- Seals the lid of an electronics box that sits partly under water in a pool robot. IP68 is required.
- Groove in the box's flange: 3.3 mm wide, 1.9 mm deep. Its centre line is a rectangle of 227.4 x 73.4 mm with corners of 10.2 mm radius.
- The lid is flat and closes fully onto the flange. Ten small plastic-thread screws hold it, at most 60 mm apart along the long sides, so the closing force must stay low.
- The lid may be opened for a new battery and must seal again.
- Chlorinated or salt water outside; warm air under a sunlit deck inside.
- 20,000 a year.

Cord cut from a reel would be cheap, but its glued joint is the likeliest leak. The gasket is therefore moulded endless, to the groove's own rectangle and corners, so it lies in place without stretching.

Silicone recovers well after long squeezing in the warm, which a reopened lid needs, and it is soft enough for screws in plastic.

The section is round, 2.5 mm across. Closed to 1.9 mm, it is squeezed by 0.6 / 2.5 = 24%. Its 4.9 mm² fills 78% of the groove's 6.3 mm², so the rubber has somewhere to go and the lid can close fully.

The mould parts at half height. Flash then lies at the sides of the cord, away from the two lines that seal against groove and lid.

The part in build123d (millimetres):

```python
"""Lid gasket. An endless cord, drawn unsqueezed; its middle lies on z = 0."""

from build123d import *

BOX_X = 112.5
BOX_HALF = 35.5
BOX_R = 9
CORD_D = 2.5
GROOVE_OUT = 1.2

with BuildPart() as gasket:
    with BuildSketch(mode=Mode.PRIVATE) as path:
        RectangleRounded(2 * (BOX_X + GROOVE_OUT), 2 * (BOX_HALF + GROOVE_OUT), BOX_R + GROOVE_OUT)
    with BuildSketch(Plane.YZ):
        with Locations((BOX_HALF + GROOVE_OUT, 0)):
            Circle(CORD_D / 2)
    sweep(path=path.sketch.wire())

result = gasket.part
```
